The drive rod of a robot arm ends in an eye between the two cheeks of a fork. Its pin goes in from one side and is thinner at the far end. Your part fills the far cheek, supports the pin there and holds the bearing's inner ring in place.

From the middle of the eye outward, on the far side:
- inner ring, 40 mm bore, ends at 11.5 mm;
- a lip seal and a guide ring, both for a 50 mm shaft, lie between 14 and 28 mm;
- the cheek is bored to 50 mm from 28.3 to 70 mm;
- the pin's end, 39.96 mm across, reaches to 48 mm and has an M12 thread in its face.

Nothing may stand out of the cheek. The rod pulls and pushes with up to 47 kN, half of it on this side. Two forks per robot, 2,400 parts a year.

This is a cup, open toward the bearing. Outside it measures 49.96 mm, which fits the cheek's bore and gives seal and guide ring their running surface. Its 40 mm bore takes the end of the pin.

It is 58.5 mm long, exactly from the cheek's outer face to the inner ring. The bore stops 50 mm from the middle, 2 mm beyond the pin's end. An M12 screw through the closed end therefore presses the ring against the pin's shoulder before the cup can touch the pin. The end is 20 mm thick. A counterbore of 20 × 13 mm sinks the screw's head and leaves 7 mm under it.

Half the load on the cheek's bore is 23,500 / (50 × 41.7) = 11 MPa, which is light for iron. The wall is only 5 mm, so I choose 42CrMo4. Outside and bore are turned in one chucking, which keeps them concentric.

The model, in FreeCAD:

```python
"""Fork sleeve. z = 0 is its closed end, flush with the cheek's outer face, 70 mm from the middle of the eye; the cup opens toward -z, where the bearing lies."""

import FreeCAD as App
import Part
from FreeCAD import Vector

CLEAR = {3: 3.4, 4: 4.5, 5: 5.5, 6: 6.6, 8: 9, 10: 11, 12: 13.5, 16: 17.5, 20: 24}
SLIP = 0.04
UP = Vector(0, 0, 1)
FORK_FACE = 70
PIN_LAND = 50
PIN_SEAT = 40
PIN_BEARING = 23
FORK_SLEEVE_LONG, FORK_SLEEVE_END = FORK_FACE - PIN_BEARING / 2, 20
CHAMFER = 1


def turned(profile):
    """A profile of (radius, height), revolved about the z axis."""
    points = [Vector(r, 0, z) for r, z in profile]
    face = Part.Face(Part.makePolygon(points + points[:1]))
    return face.revolve(Vector(0, 0, 0), UP, 360)


def drilling(d, depth, sink):
    """A hole d across, down from z = 0; sink is a counterbore (diameter, depth)."""
    hole = Part.makeCylinder(d / 2, depth, Vector(0, 0, -depth))
    return hole.fuse(Part.makeCylinder(sink[0] / 2, sink[1], Vector(0, 0, -sink[1])))


def fork_sleeve_profile():
    r, bore = (PIN_LAND - SLIP) / 2, PIN_SEAT / 2
    return [
        (0, -FORK_SLEEVE_END),
        (bore, -FORK_SLEEVE_END),
        (bore, 0.5 - FORK_SLEEVE_LONG),
        (bore + 0.5, -FORK_SLEEVE_LONG),
        (r - CHAMFER, -FORK_SLEEVE_LONG),
        (r, CHAMFER - FORK_SLEEVE_LONG),
        (r, -CHAMFER),
        (r - CHAMFER, 0),
        (0, 0),
    ]


profile = fork_sleeve_profile()
screw = drilling(CLEAR[12], FORK_SLEEVE_END + 1, sink=(20, 13))

piece = turned(profile).cut(screw)

result = piece.removeSplitter()
Part.show(result)
```
